Job: the face of the fume hood that looks at the wok. The cook pulls a grease-filter drawer out through it and a sauce spout passes through it.

Take y back from the door plane and z from the floor. The hood's folded shell meets this face along y 280 to 850 and z 1,192 to 1,500; its outside corners are radius 20 at the rear top and 2.4 at the front top. The drawer is 378.5 wide and 221.5 high, with square corners. It rests at z 1,255, starting at y 316.75, and must not slide out unless lifted. The spout is a Ø22 tube at (308, 1,226) with a Ø30 collar round it.

Steam, hot fat and daily wiping. 300 a year.

The drawer needs a catch that needs no latch. I cut its opening from z 1,256, 1 mm above the level on which it rests, so the lower edge is a sill. The opening is 380 × 222 mm: lifted just over the sill, the drawer still clears the top by a few tenths and each side by 0.75 mm. The corners are only radius 1 because the drawer's are square.

The piece is flat 1.2 mm 304, laser-cut with no bends. The shell already has the folds, and a flat face can be welded round its edge and wiped in one stroke. Its outline copies the shell's corner radii so that no lip stands proud.

The spout's hole is 22.2 mm. About 20 mm of metal stays between it and the drawer's opening, enough for the Ø30 collar to lie flat.

The part in FreeCAD (millimetres):

```python
"""Hood wall."""

import FreeCAD as App
import Part
from FreeCAD import Vector

DEPTH = 850
HEIGHT = 1500
Y_TOWER, Z_SPLIT = 280, 1192  # the face's front and lower edges
HOOD_R = 20
SKIN = 1.2
FILTER = ((316, 696), (1256, 1478))
SPOUT_AT = (308, 1226)
SPOUT_D = 22


def corner(shape, y, z):
    """The edges along x that pass through (y, z)."""
    return [e for e in shape.Edges
            if e.BoundBox.XLength > SKIN / 2
            and abs(e.CenterOfMass.y - y) < 0.01
            and abs(e.CenterOfMass.z - z) < 0.01]


wall = Part.makeBox(SKIN, DEPTH - Y_TOWER, HEIGHT - Z_SPLIT, Vector(-SKIN, Y_TOWER, Z_SPLIT))
wall = wall.makeFillet(HOOD_R, corner(wall, DEPTH, HEIGHT))
wall = wall.makeFillet(2 * SKIN, corner(wall, Y_TOWER, HEIGHT))

(y0, y1), (z0, z1) = FILTER
opening = Part.makeBox(SKIN + 2, y1 - y0, z1 - z0, Vector(-SKIN - 1, y0, z0))
opening = opening.makeFillet(1, [e for e in opening.Edges if e.BoundBox.XLength > SKIN])

spout = Part.makeCylinder((SPOUT_D + 0.2) / 2, SKIN + 2, Vector(-SKIN - 1, *SPOUT_AT), Vector(1, 0, 0))

result = wall.cut(opening).cut(spout)
Part.show(result)
```
